There is a window across the tail of our robotic mower's shell, and it needs a trim piece that closes it and can be changed alone when scratched. Coordinates in mm: x from the centre line, y back from the front axle, z up from the ground.

From behind, the window's lower edge runs (0,190), (±74,188), (±95,202), (±145,184), and its upper edge (±150,190), (±131,205), (±80,217), (0,223). These are its corners at y=365 before rounding. Their radii are 12, 10 and 2 from (±74,188) outward along the lower edge, and 2, 60, 200 and 600 from (±150,190) inward along the upper one, which brings its top on the centre line down to z=221.6. Toward the rear the window widens by 0.6° on every side, which makes 0.9 mm by y=454. The shell's outer face lies at y=454 on the centre line at z=186, leans forward to 436 at z=223, and sweeps round to about y=385 near x=±150.

Four tabs inside the shell face rearward: y=428 at (±50, z 200) and y=403 at (±122, z 201). Each takes a 2.9 mm screw from ahead.

It carries no working load, only knocks, sun and hose water. We build 30,000 mowers a year, one band each.

Appearance and weather decide here, not strength. ASA holds up in sunlight, and the band is injection-moulded and painted. On the centre line its wall thins from 2.8 mm at the lower edge to 2.2 mm at the upper one, which is enough for a part without load.

Its face continues the shell's, with a gap of 0.4 mm all round, so that paint and shrinkage don't make the edges touch. The band pulls out of the mould toward the rear. The four bosses lie along that same direction and meet the tabs squarely, so the screws stay hidden inside and no slide is needed. Each boss has a cored hole, 9 mm deep at x = ±122 and 12 mm at x = ±50. There a 9 mm hole would stop 3 mm short of the wall and leave about 6 mm of solid ASA behind the painted face, which would sink; 12 mm leaves about 3 mm.

A lip runs across the band and stands about 5 mm proud on the centre line. I hollow it from inside to keep its walls near 2 mm (2.1 above and 2.3 below on the centre line); a solid wedge would cool slowly and sink on the painted side. The inside corners in the hollow and under the lip have a 1 mm radius; the wide one above it, where its top meets the face, stays sharp. Both tips end in a flat land at y = 384.

The part in CadQuery (millimetres):

```python
"""Rear band."""

import math
import cadquery as cq

WALL = 3
SMALL_COVE = 1
SEAM = 0.4
LEAST_DRAFT = math.tan(math.radians(0.6))
SMALL = 2.9
SIDES = (1, -1)
FLANK_FOOT = 96
FLANK_TOP = 254
FLANK_ROWS = [
    (0, -205, 120, 1.5, 133, 9, 175, 34, 38),
    (60, -202, 120, 1.5, 133, 9, 175, 34, 38),
    (110, -194, 120, 1.5, 133, 8.5, 175, 32, 36),
    (152, -178, 120, 2.5, 133, 8, 175, 29, 33),
    (183, -155, 120, 4, 133, 9.5, 175, 29.5, 34),
    (203, -130, 120, 3, 133, 8, 175, 26.5, 32),
    (210, -98, 120, 1, 133, 3.4, 175, 14.5, 22),
    (210.5, -50, 120, 0.5, 134, 1, 182, 3.5, 8),
    (210.5, 10, 121, 0.5, 135, 1, 192, 3.5, 7),
    (209, 70, 122, 0.6, 136, 1.4, 198, 7.5, 14),
    (203, 140, 123, 0.8, 137, 4, 202, 21, 35),
    (193, 230, 124, 0.8, 139, 6, 204, 24, 38),
    (180, 320, 125, 0.8, 141, 6.5, 202, 22, 36),
    (169, 378, 118, 0.6, 133, 4, 193, 17, 35),
    (152, 414, 114, 0.4, 125, 3.6, 184, 13, 39),
    (118, 440, 133, 1.4, 142.5, 5.6, 183, 10, 42),
    (64, 457, 141, 1.8, 149, 6.5, 185, 9, 42),
    (0, 463, 141, 1.8, 149, 6.5, 186, 9, 42)]
BAND = [(0, 190), (74, 188.4, 12), (95, 201.7, 10), (145, 184.3, 2), (150.3, 190, 2), (131, 204.6, 60), (80, 217.3, 200), (0, 223.3, 600)]
BAND_TIPS = 384  # y of the land that ends each tip under the shell's skin
SPOILER = [(-136, 405.5, 196), (-103, 427.5, 207), (-55, 440.5, 214.5), (0, 444.5, 217), (55, 440.5, 214.5), (103, 427.5, 207), (136, 405.5, 196)]
TAIL_TABS = [(50, 428, 200), (122, 403, 201)]  # x, y of the rear face, z of the screw


def both(half):
    """A whole outline from its left half; a point on the centre line without a radius is no corner."""
    return [p for p in half if p[0] or len(p) > 2] + [(-p[0], *p[1:]) for p in half[::-1] if p[0]]


def pairs(places):
    return [(s * p[0], *p[1:]) for p in places for s in SIDES]


def border(points, inset, y):
    """The lines and arcs of an outline of (x, z, corner radius) at y, moved inward by inset."""
    front = cq.Vector(0, -1, 0)
    spots = [cq.Vector(x, y, z) for x, z, _ in points]
    corners = []
    for k, spot in enumerate(spots):
        a = (spot - spots[k - 1]).normalized()
        b = (spots[(k + 1) % len(spots)] - spot).normalized()
        spot = spot + front.cross(a + b) * (inset / (1 + a.dot(b)))
        r = points[k][2] - math.copysign(1, a.cross(b).dot(front)) * inset
        reach = r * math.tan(a.getAngle(b) / 2)
        corners.append((spot - a * reach, a, spot + b * reach))
    edges = []
    for (start, way, end), (following, *_) in zip(corners, corners[1:] + corners[:1]):
        edges.append(cq.Edge.makeTangentArc(start, way, end))
        edges.append(cq.Edge.makeLine(end, following))
    return cq.Wire.assembleEdges(edges)


def steepness(rows, k, column):
    a, b = rows[max(k - 1, 0)], rows[min(k + 1, len(rows) - 1)]
    return (b[column] - a[column]) / (b[0] - a[0])


def girdle(half, levels):
    """A body through closed curves: each row of the left half gives a spot in plan, and levels(row) its heights and insets."""
    rows = half + [(-r[0], *r[1:]) for r in half[-2:0:-1]]
    plan, count, widest = [cq.Vector(r[0], r[1], 0) for r in rows], len(rows), len(half) // 2 - 1
    steps = [(b - a).Length for a, b in zip(plan, plan[1:] + plan[:1])]
    spots = []
    for k, row in enumerate(rows):
        along = (plan[k] - plan[k - 1]).normalized() + (plan[(k + 1) % count] - plan[k]).normalized()
        inward = cq.Vector(0, 0, 1).cross(along).normalized()
        spots.append([plan[k] + inward * inset + cq.Vector(0, 0, z) for z, inset in levels(row)])

    def curve(ring, first, last):
        ways = [(ring[k + 1] - ring[k - 1]) * (1 / (steps[k] + steps[k - 1])) for k in (first, last)]
        runs = [0.0]
        for k in range(first, last):
            runs.append(runs[-1] + steps[k])
        return cq.Edge.makeSpline([ring[k] for k in range(first, last + 1)], tangents=ways, parameters=runs, scale=False)

    rings = [cq.Wire.assembleEdges([curve(ring, -widest, widest), curve(ring, widest, count - widest)]) for ring in zip(*spots)]
    return cq.Solid.makeLoft(rings, True)


def flank_levels(row, wall):
    steps = [(FLANK_FOOT - wall, 0), *zip(row[2:8:2], row[3:8:2]), (FLANK_TOP + wall, row[8])]
    return [(z, inset + wall * math.hypot(1, steepness(steps, n, 1))) for n, (z, inset) in enumerate(steps)]


def flanks(wall=0):
    """All that lies inside the nose, the flanks and the tail."""
    return girdle(FLANK_ROWS, lambda row: flank_levels(row, wall))


def band_cut(inset=0):
    points = both(BAND)
    return cq.Solid.makeLoft([border(points, inset, 365), border(points, inset - (495 - 365) * LEAST_DRAFT, 495)], True)


def tab_face(y, low, z, way):
    """Where the drafted face of a tab lies at the height of a screw."""
    return y + way * ((z - low) * LEAST_DRAFT / 1.1 - 0.1)


TAIL_TAB_LOW = 195


def spoiler(wall=0):
    sections = [
        cq.Wire.makePolygon([cq.Vector(x, y - 1.1 * wall + dy, z - wall / 3 + dz) for dy, dz in ((0, 0), (-16, 6), (-7, -12))], close=True)
        for x, y, z in SPOILER]
    return cq.Solid.makeLoft(sections)


def turned(profile, seat):
    """A body of revolution along y from its half section (radius, depth from the seat)."""
    return cq.Workplane("XY", origin=seat).polyline(profile).close().revolve(360, (0, 0, 0), (0, 1, 0))


def boss(size, seat, length):
    """A boss for a thread-forming screw, from its seat to its root in a wall."""
    r = 2.1 * size / 2
    return turned([(0, 0), (r, 0), (r + length * LEAST_DRAFT, length), (0, length)], seat)


def pilot(size, seat, depth):
    """Its cored hole, with a lead-in."""
    r = 0.4 * size
    return turned([(0, 0), (r + 0.4, 0), (r, 0.5), (r - depth * LEAST_DRAFT, depth), (0, depth)], seat)


seats = [(x, tab_face(y, TAIL_TAB_LOW, z, 1), z) for x, y, z in pairs(TAIL_TABS)]
room = cq.Workplane(obj=spoiler(WALL)).edges(">Y").fillet(SMALL_COVE)

band = (
    cq.Workplane(obj=flanks())
    .intersect(cq.Workplane(obj=band_cut(SEAM)))
    .cut(cq.Workplane(obj=flanks(WALL)))
    .union(cq.Workplane(obj=spoiler()).cut(cq.Workplane(obj=flanks(WALL / 2))))
)

# the long inside corner under the spoiler
band = band.edges().filter(lambda e: e.Length() > 200).sort(lambda e: e.Center().z)[0].fillet(SMALL_COVE)

band = band.cut(room).cut(
    cq.Workplane(origin=(0, 360, 170)).box(320, BAND_TIPS - 360, 60, centered=(True, False, False))
)

# the bosses end within the wall
root = cq.Workplane(obj=flanks(WALL / 3))
for seat in seats:
    band = band.union(boss(SMALL, seat, 25).intersect(root))
for seat in seats:
    band = band.cut(pilot(SMALL, seat, 12 if abs(seat[0]) < 100 else 9))  # each ends near the wall, so that the painted face doesn't sink

result = band
```
